Please design the part that keeps a blow-out magnet in its seat and the arc off its metal. The magnet, 16 mm across, lies in the side wall of a 250 V DC breaker, and arcs of up to 6 kA burn a few millimetres away.

Datum is the centre of the magnet's exposed face, x towards the rail, y up.
- The seat's rim is level with that face. So are the mouths of two blind holes, 2 mm across and 2 mm deep, at (-7.5, 7.3) and (11.1, -5.5).
- A live copper strip goes in afterwards, standing on edge 1.5 mm above the face. Its inner side follows y = 7.7 as far as x = 4, then slopes down along x + y = 11.8.
- Ribs limit the room to x from -9.8 to 14.8 and y from -8.6 to 8.9, with the upper rail-side corner cut off along x + y = 14.

We need 1,000,000 a year, for indoor panels.

An arc that reaches the magnet would burn on its metal, so the whole face gets an insulating plate that overlaps the magnet by at least 0.3 mm all round.

The copper strip can hold the plate down, which saves any fastener. The plate is 1.45 mm thick and so has 0.05 mm of play under the strip. Its upper edge reaches 1 mm under the strip and its sloping edge about 0.8 mm.

Two pegs, 1.9 mm across, drop into the 2 mm holes and stop the plate from shifting or turning. They are 1.8 mm long, so they do not touch bottom and the plate lies flat on the magnet. Both stand outside the magnet, and the plate runs on to x = 14.4 to carry the second.

The material is PBT-GF30 V0: it insulates and does not go on burning once the arc is out. Injection moulding gives plate and pegs in one shot, with 0.6 degrees of draft.

The model, in CadQuery:

```python
"""Magnet cover. Located by two pegs, and held down by the edge of the fixed strip."""

import cadquery as cq


def relative(point, origin):
    return point[0] - origin[0], point[1] - origin[1]


SIDE = 8.8
WALL = 1.3
DRAFT = 0.6
FLOOR = SIDE - WALL
PIN_D = 2
PLAY = 0.1
STRIP_W = 8
MAGNET = (-17.5, 17)
MAGNET_T = 2
SHIELD = [(-8.9, -8.3), (14.4, -8.3), (14.4, -1.4), (4.3, 8.7), (-8.9, 8.7)]
SHIELD_R = 1
SHIELD_PEGS = [(-25, 24.3), (-6.4, 11.5)]

outline = cq.Sketch().polygon(SHIELD + SHIELD[:1]).vertices().fillet(SHIELD_R).reset()

shield = (
    cq.Workplane("XY")
    .placeSketch(outline)
    .extrude(FLOOR - MAGNET_T - STRIP_W / 2 - 0.05, taper=DRAFT)
)

pegs = (
    cq.Workplane("XY")
    .pushPoints([relative(peg, MAGNET) for peg in SHIELD_PEGS])
    .circle((PIN_D - PLAY) / 2)
    .extrude(0.2 - MAGNET_T, taper=DRAFT)
)

result = shield.union(pegs)
```
